- Covers the belt on a robot's upper arm. It comes in two equal halves that meet at a seam; design one.
- Below it is a frame 62 mm wide, ending in a radius of 31 about a point 116.5 from the seam.
- M3 x 25 cap screws go through cover and frame (15.5 high) into 6.5 mm of thread in the arm. From the seam and the centre line they stand at (2.9, ±26), (60, ±26), (116.5, ±26), (142.5, ±2.9).
- Under one half a steel bridge rises 2.5 above the frame. It is 28 wide with corners of radius 6, runs from x = 68.5 to 120.5 and slides 4 either way.
- Hands and sleeves brush against it. Indoors.
- Make 300 a year.

The screws fix the stack: 25 less 15.5 of frame and 6.5 of thread leaves 3 mm under each head. I want more thickness than that over the bridge, so the cover is 6.5 and the heads sink 3.5.

A cap head is 3 high. In a cover of 4.5 it would sink only 1.5 and stand 1.5 proud, and a sleeve could catch on it. Here it lies 0.5 below the face. The outer heads reach under the rounded edge, which has fallen by up to 0.3 there, so they are still 0.2 below it.

The bridge needs a pocket 3 deep inside, which gives it 0.5 above and leaves 3.5 of skin. The pocket is 29 wide and 4.5 longer than the bridge at each end, so it covers the 4 mm slide with 0.5 to spare. Both halves carry the pocket, though only one needs it; that keeps them one piece.

It is printed in PLA, flat, with support under the pocket. The outer edge is rounded by 3.5 where sleeves pass. The seam edge stays square, so the two halves meet without a groove, except at the two screws beside it. Their counterbores are 6.2 wide and centred 2.9 from the seam, so each breaks through it in a notch about 2.4 wide and 3.5 deep. The 3 mm under the heads stays whole.

The part in OpenSCAD (millimetres):

```openscad
// Arm cover.

$fn = 96;
eps = 0.01;

UPPER_ARM = 305;
CLEARANCE = 3.4;  // M3, ISO 273 medium
COUNTERBORE = 6.2;
B6802 = [15, 24, 5];
ARM_OUT = 65;
ARM_HALF = 31;
J3_CENTRES = 225;  // HTD 570-5M
J3_MOTOR_U = UPPER_ARM - J3_CENTRES;
J3_FLANGE_Z = 65.5;
J3_SLIDE = 4;  // the bridge's travel each way
BRIDGE_GAP = 0.5;  // the room round it
BRIDGE_WIDTH = 28;
BRIDGE = 4;
BRIDGE_END = 40;
BRIDGE_CORNER = 6;
COVER_FROM = 72;
COVER_SPACER = 15.5;
COVER = 6.5;
COVER_RAIL = 26;
COVER_PAIR = 2.9;
COVER_SINK = 3.5;  // the cap heads, 3 high, lie below the face
COVER_ROUND = 3.5;
COVER_SEAM = 0.05;
COVER_MID = (COVER_FROM + UPPER_ARM) / 2;
COVER_HALF = (UPPER_ARM - COVER_FROM) / 2;
COVER_SCREWS = [
    for (x = [COVER_PAIR, 60, COVER_HALF], s = [1, -1]) [x, s * COVER_RAIL],
    for (s = [1, -1]) [COVER_HALF + COVER_RAIL, s * COVER_PAIR]
];

J3_PINION_WIDTH = 11;  // the pulley under the bridge
J3_PINION_TOP = J3_FLANGE_Z + J3_PINION_WIDTH + 2;
BRIDGE_TOP = J3_PINION_TOP + BRIDGE_GAP + BRIDGE;

// Half of the cover's cross-section, rounded at the top of its rim.
module section(half) {
    polygon(concat(
        [[0, 0], [half, 0]],
        [for (k = [0 : 24]) let (a = k * 90 / 24)
            [half - COVER_ROUND + COVER_ROUND * cos(a),
             COVER - COVER_ROUND + COVER_ROUND * sin(a)]],
        [[0, COVER]]
    ));
}

// One half of the upper arm's cover, from the seam.
module half_cover(half) {
    hull() {
        translate([COVER_SEAM, 0, 0])
            rotate([90, 0, 90])
                linear_extrude(1) {
                    section(half);
                    mirror([1, 0]) section(half);
                }
        translate([COVER_HALF, 0, 0])
            rotate_extrude($fn = 192) section(half);
    }
}

// A screw hole down from the current place.
module counterbored(sink, depth) {
    translate([0, 0, -sink]) cylinder(d = COUNTERBORE, h = sink + eps);
    translate([0, 0, -depth - eps]) cylinder(d = CLEARANCE, h = depth + eps);
}

// The room that the bridge takes as the belt is tensioned, from above,
// about the axis of the pulley under it, from nose to end.
module bridge_room(end, nose) {
    corner = BRIDGE_CORNER + BRIDGE_GAP;
    length = nose + end + 2 * (J3_SLIDE + BRIDGE_GAP);
    width = BRIDGE_WIDTH + 2 * BRIDGE_GAP;
    translate([(end - nose) / 2, 0])
        offset(r = corner)
            square([length - 2 * corner, width - 2 * corner], center = true);
}

difference() {
    half_cover(ARM_HALF);

    for (p = COVER_SCREWS)
        translate([p[0], p[1], COVER]) counterbored(COVER_SINK, COVER);

    // over the J3 bridge
    translate([COVER_MID - J3_MOTOR_U, 0, -eps])
        rotate([0, 0, 180])
            linear_extrude(BRIDGE_TOP + BRIDGE_GAP - ARM_OUT - COVER_SPACER + eps)
                bridge_room(BRIDGE_END, B6802[1] / 2);
}
```
